This foot carries the right-hand lifting column of a powered corner desk and reaches forward under the return. 10,000 are needed a year, for dry rooms. Datum: the column's axis at the foot's top face.

- The column's base has four M6 threads at 10 mm to each side and 24 mm to front and back. Screws with 10 mm heads enter from below.
- A 50 x 76 x 6 mm steel plate inside the foot, under its top face, spreads the heads' pull.
- A 15 mm washer and a screw head hang 6 mm below the column's centre.
- Levellers stand 513 mm in front and 313 mm behind. Each screws into an M8 weld nut with a 10.5 mm pilot.
- The top face lies 33 mm above the floor; the levellers take 13 mm of that.
- An end cap snaps in at each end, by a barb 9.5 mm from the end, in the underside.
- The front leveller pushes up with 820 N at worst.

With 33 mm in all and 13 for the levellers, the foot can be 20 mm high. I use 60 x 20 x 2.5 mm flat tube, sawn to 870 mm so that each leveller sits 22 mm from an end.

At the inner plate's edge the tube sees 820 N x 475 mm / 2,350 mm3 = 166 MPa. I estimate over 200 beside the screws' access holes, so it is S355. The toe bends by about 6 mm, which I accept for the low height.

The top wall has 6.6 mm holes for the screws, a 17 mm hole for the washer, and two 7 mm holes through which the inner plate is plug-welded. Under each screw an 11 mm hole in the bottom wall lets the head and the key through. The bottom wall also takes the weld nuts' pilots and 5 mm holes for the caps' barbs. All holes are drilled in a jig, and the foot is powder coated after welding.

The part in CadQuery (millimetres):

```python
"""Long foot. The origin is on the column's axis at the foot's underside, 20 mm below the datum; the front is at -y."""

import cadquery as cq

CLEAR = {3: 3.4, 4: 4.5, 6: 6.6}  # clearance holes
FOOT = (60, 20, 2.5, 4)  # width, height, wall, corner radius
HEEL = 335
LONG_TOE = 535
FOOT_BOLTS = [(x, y) for x in (-10, 10) for y in (-24, 24)]
PLUG_WELD_D, PLUG_WELD_Y, KEY_HOLE, ANCHOR_HOLE = 7, 24, 11, 17
BARB_HOLE = 5
BARB_IN = 9.5
LEVELLER_IN = 22
NUT_PILOT = 10.5

toe = LONG_TOE
width, height, wall, radius = FOOT


def rounded_bar(w, h, r):
    return (
        cq.Workplane("XZ", origin=(0, HEEL, height / 2))
        .rect(w, h)
        .extrude(HEEL + toe)
        .edges("|Y")
        .fillet(r)
    )


tube = rounded_bar(width, height, radius).cut(
    rounded_bar(width - 2 * wall, height - 2 * wall, radius - wall)
)

top_holes = (
    cq.Workplane("XY", origin=(0, 0, height))
    .circle(ANCHOR_HOLE / 2)
    .pushPoints(FOOT_BOLTS)
    .circle(CLEAR[6] / 2)
    .pushPoints([(0, -PLUG_WELD_Y), (0, PLUG_WELD_Y)])
    .circle(PLUG_WELD_D / 2)
    .extrude(-wall)
)

bottom_holes = (
    cq.Workplane("XY")
    .pushPoints(FOOT_BOLTS)
    .circle(KEY_HOLE / 2)
    .pushPoints([(0, HEEL - LEVELLER_IN), (0, LEVELLER_IN - toe)])
    .circle(NUT_PILOT / 2)
    .pushPoints([(0, HEEL - BARB_IN), (0, BARB_IN - toe)])
    .circle(BARB_HOLE / 2)
    .extrude(wall)
)

result = tube.cut(top_holes).cut(bottom_holes)
```
